This is the dry box of a pool robot, holding battery and electronics at 3 m depth (0.3 bar from outside). Datum: centre of the underside, x aft, z up, in mm.

- Below: a deck, held by five M4 screws at (50, ±12), (86, ±12) and (-78, 0).
- Above: a flat lid, 228 x 130 with 32 mm corners, on twelve M3 screws at (0 and ±50, ±58), (±107, 0) and (±99, ±50). Metal spacers hold it 2 above the rim, with a soft gasket between.
- Six PG9 cable glands at x -55, 0 and 55 on both long sides, z 28.5: thread 15.2, reaching 7 behind the face, with a 2.8 locknut inside.
- Inside: a tray 182 x 78 on four 2.9 tapping screws at (±30, ±33); its load stands 37 high with wiring.
- Any leak must collect below the tray, away from the electronics.
- 60 a year.

The box must hold air at 0.3 bar, so I want no seam and no layers. It is milled from one ABS block. The glands limit the wall: 7 less 2.8 leaves 4.2 mm, so it is 4 mm. Over the 45 mm inside height that wall sees 0.03 x 45²/8 = 7.6 N mm per mm, about 3 MPa.

The floor is 9 mm thick. The holes for the deck inserts go in 7 mm from below and those for the tray screws 7 mm from above, so every hole in the floor is blind with 2 mm left. Between the inserts a pocket 108 x 56 mm takes the floor down to 4 mm and gathers leaks.

A 6 mm flange takes the lid's inserts. These holes go right through, but they lie outside the seal: a bead 2 mm wide and 0.6 mm high round the opening presses into the gasket. The main cavity's upright corners are R18, which a stout cutter can reach to full depth.

CAD program (OpenSCAD, mm):

```openscad
// Hull.

$fn = 96;

EPS = 0.01;
SIDES = [-1, 1];  // port, starboard
ST29_PILOT = 2.3;
HULL_L = 198;
HULL_W = 106;
HULL_H = 54;
HULL_R = 22;
WALL = 4;
FLOOR = 9;
// between the inserts the floor is as thin as the walls, and gathers a leak
BILGE_X = -14;
BILGE_L = 108;
BILGE_W = 56;
BILGE_R = 12;
FLANGE_L = 228;
FLANGE_W = 130;
FLANGE_T = 6;
FLANGE_R = 32;
BOLT_PITCH = 50;
BOLT_SIDE_Y = 58;
BOLT_END_X = 107;
BOLT_CORNER = [99, 50];
LID_BOLTS = [
    for (s = SIDES, k = [-1:1]) [k * BOLT_PITCH, s * BOLT_SIDE_Y],
    for (e = SIDES) [e * BOLT_END_X, 0],
    for (e = SIDES, s = SIDES) [e * BOLT_CORNER[0], s * BOLT_CORNER[1]]
];
// a bead round the opening, inside the screws, squeezes the gasket by 25% once flange and lid have given
BEAD_W = 2;
BEAD_H = 0.6;
M3_INSERT = 4;
M4_INSERT = 5;
M4_INSERT_HOLE = 7;
GLAND_PITCH = 55;
GLAND_UP = 28.5;
GLAND_HOLE = 15.5;  // PG9
GLAND_X = [-GLAND_PITCH, 0, GLAND_PITCH];
KEEL_X = [50, 86];
KEEL_PITCH = 24;
KEEL_SCREWS = [for (x = KEEL_X, s = SIDES) [x, s * KEEL_PITCH / 2]];  // the rear four of the deck's five screws
FRONT_SCREW = [-78, 0];
HULL_SCREWS = [each KEEL_SCREWS, FRONT_SCREW];
TRAY_PILOT = 7;
TRAY_SCREWS = [for (x = [-30, 30], s = SIDES) [x, s * 33]];

module rounded_block(l, w, r, h) {
    linear_extrude(height = h)
        offset(r = r)
            square([l - 2 * r, w - 2 * r], center = true);
}

module body() {
    rounded_block(HULL_L, HULL_W, HULL_R, HULL_H);
    translate([0, 0, HULL_H - FLANGE_T])
        rounded_block(FLANGE_L, FLANGE_W, FLANGE_R, FLANGE_T);
    translate([0, 0, HULL_H - EPS])
        rounded_block(HULL_L - 2 * (WALL - BEAD_W), HULL_W - 2 * (WALL - BEAD_W),
                      HULL_R - WALL + BEAD_W, BEAD_H + EPS);
}

module hull_part() {
    difference() {
        body();

        translate([0, 0, FLOOR])
            rounded_block(HULL_L - 2 * WALL, HULL_W - 2 * WALL, HULL_R - WALL, HULL_H);
        translate([BILGE_X, 0, WALL])
            rounded_block(BILGE_L, BILGE_W, BILGE_R, FLOOR);

        for (p = LID_BOLTS)
            translate([p[0], p[1], HULL_H - FLANGE_T - EPS])
                cylinder(d = M3_INSERT, h = FLANGE_T + 2 * EPS);

        for (x = GLAND_X)
            translate([x, 0, GLAND_UP])
                rotate([90, 0, 0])
                    cylinder(d = GLAND_HOLE, h = HULL_W + 2, center = true);

        // blind, so that the floor stays tight
        for (p = HULL_SCREWS)
            translate([p[0], p[1], -EPS])
                cylinder(d = M4_INSERT, h = M4_INSERT_HOLE + EPS);

        for (p = TRAY_SCREWS)
            translate([p[0], p[1], FLOOR - TRAY_PILOT])
                cylinder(d = ST29_PILOT, h = TRAY_PILOT + EPS);
    }
}

hull_part();
```
